A motor sticks out of the back of a robot arm's elbow, and this cover closes the opening around it against oil mist, dust and knocks. All sizes count from the centre of the opening, which is 102 mm wide and 121 high, in a milled face about 120 wide and 160 high. M4 threads, 8 mm deep, lie at ±22 across and ±66 up. The motor is 60 mm square with bevelled corners, sits 28 mm above centre and stands 21 mm out of the face. The cover bears no working load, but fitters take it off to reach the motor's plugs. 300 covers are made a year.

The cover is a tapered dome in one piece, so that only its rim needs sealing. At 300 a year I cast it in A356 in sand, with 4 mm walls, heat treat it to T6, and face the rim.

The base is 118 × 145 mm, which stays on the milled face and surrounds the opening. The sides slope by 13°, so the pattern draws easily, and the dome is 54 mm high. Inside, that leaves 50 − 21 = 29 mm behind the motor.

The four screws would otherwise bear on the slope. Each therefore has a solid post inside, with a flat seat cut 13 mm above the rim. An M4 × 20 screw then reaches 7 mm into the 8 mm thread. The seats open to the rear, so a plain hexagon key reaches them. The rim is bedded on flange sealant, and the cover is painted.

Left as cast, the posts stand too close to the motor. Its top is 28 + 30 = 58 mm above centre, and the two upper posts, 15 mm thick, pass its 11 mm bevels by only 1 mm, which a sand casting can be out by. All four posts therefore have a flat, milled 60 mm from the centre line and 25 mm deep from the rim, in the same clamping as the rim. That clears the motor by nearly 2 mm, leaves 2 mm of metal beside the screw heads, and lets the cover go on either way up.

The model, in FreeCAD:

```python
"""Elbow rear cover."""

import math
import FreeCAD as App
import Part
from FreeCAD import Vector

REAR_COVER_SIZE = (118, 145)
REAR_COVER_HEIGHT = 54
REAR_COVER_SLOPE = 13
REAR_COVER_WALL = 4
REAR_POINTS = [(x, y) for x in (-22, 22) for y in (-66, 66)]


def polar(radius, angle):
    return radius * math.cos(math.radians(angle)), radius * math.sin(math.radians(angle))


def oblong(length, width, r, z):
    """A rounded rectangle about the z axis, at height z."""
    x, y = length / 2 - r, width / 2 - r
    corners = []
    for cx, cy, start in ((x, y, 0), (-x, y, 90), (-x, -y, 180), (x, -y, 270)):
        corners.append([Vector(cx, cy, z) + Vector(*polar(r, start + turn), 0) for turn in (0, 45, 90)])
    edges = []
    for k, corner in enumerate(corners):
        edges.append(Part.Arc(*corner).toShape())
        edges.append(Part.LineSegment(corner[2], corners[(k + 1) % 4][0]).toShape())
    return Part.Wire(edges)


def rear_cover_dome(wall):
    length = REAR_COVER_SIZE[0] + 1 - 2 * wall
    width = REAR_COVER_SIZE[1] + 1 - 2 * wall
    r = 28.5 - wall
    top = REAR_COVER_HEIGHT - wall
    inset = (top + 2) * math.tan(math.radians(REAR_COVER_SLOPE))
    dome = Part.makeLoft([
        oblong(length, width, r, -2),
        oblong(length - 2 * inset, width - 2 * inset, r - inset, top),
    ], True, True)
    rim = [e for e in dome.Edges if e.CenterOfMass.z > top - 0.01]
    return dome.makeFillet(12 - wall, rim)


def elbow_rear_cover_core():
    # leaves the posts of the screws
    posts = [Part.makeCylinder(7.5, REAR_COVER_HEIGHT, Vector(x, y, -2)) for x, y in REAR_POINTS]
    return rear_cover_dome(REAR_COVER_WALL).cut(posts)


cover = rear_cover_dome(0).cut(elbow_rear_cover_core())

length, width = REAR_COVER_SIZE[0] + 10, REAR_COVER_SIZE[1] + 10
cover = cover.cut(Part.makeBox(length, width, 8, Vector(-length / 2, -width / 2, -8)))

# meets only the four posts, and leaves each a flat that clears the motor
cover = cover.cut(Part.makeBox(60, 2 * 60, 26, Vector(-30, -60, 25 - 26)))

for x, y in REAR_POINTS:
    hole = Part.makeCylinder(4.5 / 2, 13 + 1, Vector(x, y, 0))
    spot = Part.makeCylinder(8 / 2, REAR_COVER_HEIGHT - 13, Vector(x, y, 13))
    cover = cover.cut(hole).cut(spot)

result = cover.removeSplitter()
Part.show(result)
```
